We need the upright of a press-unloading robot, 60 a year. Heights are from its foot, the rest from its axis; left is as seen from the front.

Two 2,160 mm rails run up the front on pads reaching 130 mm either side of the middle. The carriage puts 3.4 kN m on them up to 1.8 m high, and the lean may cost 1 mm at 3.46 m out. A 220 mm square counterweight travels inside, centred 23 mm forward, past a 34 mm cable tube in the rear left corner.

Left wall: two 36 mm cable bushes 110 back, at 69.5 and 124.5; M32 gland 60 back, at 2,149.5; switch bracket, two M6 100 forward, at 965.5 and 1,005.5; clips for the switch's lead, one M4 in the middle and one 110 forward, at 1,064.5; 10 mm vent 66 back, at 39.5. Back wall: M32 gland 105 right, at 109.5; M5 earth screw 105 right, at 219.5. Right wall, 23 forward: a hand's access at 114.5 and 2,119.5, under covers held by M5 at 154 x 208 centred at 129.5 and 2,082.5; a 20 mm locking bar at 1,989.5.

Lean decides the section. A 300 x 300 x 10 tube has a second moment of 1.57e8 mm⁴, so 3.4 kN m at 1.8 m gives a slope of 0.00019 and 0.6 mm at 3.46 m. The same size suits both sides of the wall: the flat of the front face ends at 130 mm, just where the rail pads do, and the 280 mm inside clears the counterweight and the cable tube.

I saw it to 2,200 mm from stock hollow section in S355, which leaves 20 mm beyond each end of the rails.

It is too long for the mill, so every opening is drilled in a jig. Each hand hole is four overlapping cuts of a 90 mm core drill, which make roughly a 130 mm square with 45 mm corner radii. Those large radii also keep the stress low beside the hole. The 10 mm wall takes the threads directly, the covers' M5 as well as the M32 glands.

The part in CadQuery (millimetres):

```python
"""Column tube, standing on z = 0 with its front toward -y. The z values of holes and fittings below count from the floor, 260.5 under its foot."""

import math
import cadquery as cq

FLANGE_T = 30
DRUM_H = 95
DECK_T = 25
SEAT_DEPTH = 2
DECK_Z = FLANGE_T + DRUM_H
DECK_TOP = DECK_Z + DECK_T
RING_HIGH = 70
RING_Z = DECK_TOP - SEAT_DEPTH
TABLE_T = 25
TABLE_Z = RING_Z + RING_HIGH - SEAT_DEPTH
TABLE_TOP = TABLE_Z + TABLE_T
FOOT_THICK = 19.5  # ground from 20
COLUMN, COLUMN_WALL, COLUMN_R, COLUMN_L = 300, 10, 20, 2200
COLUMN_Z = TABLE_TOP + FOOT_THICK
FACE = COLUMN / 2
HARNESS_Y, HARNESS_ZS, HARNESS_HOLE = 110, (330, 385), 36  # from the column into the duct
VENT_D, VENT = 10, (66, 300)  # y and z in the side wall
BIG_GLAND_THREAD = 32
LIFT_GLAND = (60, 2410)  # y and z in the side wall
SLEW_GLAND = (105, 370)  # x and z in the back wall, below the counterweight's lowest place
SWITCH_Z, SWITCH_HOLES, SWITCH_SCREWS_Y = 1246, 40, -100
SWITCH_LEAD_Z, SWITCH_LEAD_CLIPS = 1315, (0, -110)  # clipped along the column's side behind the drag chain
P_CLIP_SCREW = 10
ROLLER_PITCH = 19.05  # ISO 606, 12B-2
SPROCKET_TEETH = 25
SPROCKET_R = ROLLER_PITCH / 2 / math.sin(math.pi / SPROCKET_TEETH)
SHAFT_Y = -99
WEIGHT_Y = SHAFT_Y + SPROCKET_R
HATCH_ZS, HATCH_SCREWS = (2343, 390), (154, 208)
HATCH_HOLE, HATCH_DRILL, HATCH_HOLE_ZS = 130, 90, (2380, 375)
HATCH_BAR, HATCH_BAR_Z = 21, 2250
EARTH_Z = 480  # M5


def corners(long, wide, x=0, y=0):
    return [(x + i * long / 2, y + j * wide / 2) for i in (-1, 1) for j in (-1, 1)]


def about(size, middle=0):
    return middle - size / 2, middle + size / 2


# Holes run from these planes toward -x, -x and +y, through one wall each
SIDE_WALL = cq.Workplane("YZ", origin=(-FACE + COLUMN_WALL, 0, -COLUMN_Z))
HATCH_WALL = cq.Workplane("YZ", origin=(FACE, 0, -COLUMN_Z))
BACK_WALL = cq.Workplane("XZ", origin=(0, FACE - COLUMN_WALL, -COLUMN_Z))

SWITCH_SCREWS = [(SWITCH_SCREWS_Y, z) for z in about(SWITCH_HOLES, SWITCH_Z)]
COLUMN_EARTH = (SLEW_GLAND[0], EARTH_Z)
HARNESS_HOLES = [(HARNESS_Y, z) for z in HARNESS_ZS]
HATCH_SCREW_PLACES = [p for z in HATCH_ZS for p in corners(*HATCH_SCREWS, WEIGHT_Y, z)]
HAND_HOLES = [p for z in HATCH_HOLE_ZS for p in corners(HATCH_HOLE - HATCH_DRILL, HATCH_HOLE - HATCH_DRILL, WEIGHT_Y, z)]
CLIP_SCREWS = [(y, SWITCH_LEAD_Z + P_CLIP_SCREW) for y in SWITCH_LEAD_CLIPS]
COLUMN_HOLES = [
    (SIDE_WALL, HARNESS_HOLE, HARNESS_HOLES),
    (SIDE_WALL, VENT_D, [VENT]),
    (HATCH_WALL, HATCH_DRILL, HAND_HOLES),
    (HATCH_WALL, HATCH_BAR, [(WEIGHT_Y, HATCH_BAR_Z)]),
]
COLUMN_THREADS = [
    (SIDE_WALL, BIG_GLAND_THREAD, [LIFT_GLAND]),
    (BACK_WALL, BIG_GLAND_THREAD, [SLEW_GLAND]),
    (SIDE_WALL, 6, SWITCH_SCREWS),
    (HATCH_WALL, 5, HATCH_SCREW_PLACES),
    (BACK_WALL, 5, [COLUMN_EARTH]),
    (SIDE_WALL, 4, CLIP_SCREWS),
]

bore = (
    cq.Workplane("XY")
    .rect(COLUMN - 2 * COLUMN_WALL, COLUMN - 2 * COLUMN_WALL)
    .extrude(COLUMN_L)
    .edges("|Z")
    .fillet(COLUMN_R - COLUMN_WALL)
)
tube = (
    cq.Workplane("XY")
    .rect(COLUMN, COLUMN)
    .extrude(COLUMN_L)
    .edges("|Z")
    .fillet(COLUMN_R)
    .cut(bore)
)
for wall, d, places in COLUMN_HOLES + COLUMN_THREADS:
    tube = tube.copyWorkplane(wall).pushPoints(places).hole(d, COLUMN_WALL)

result = tube
```
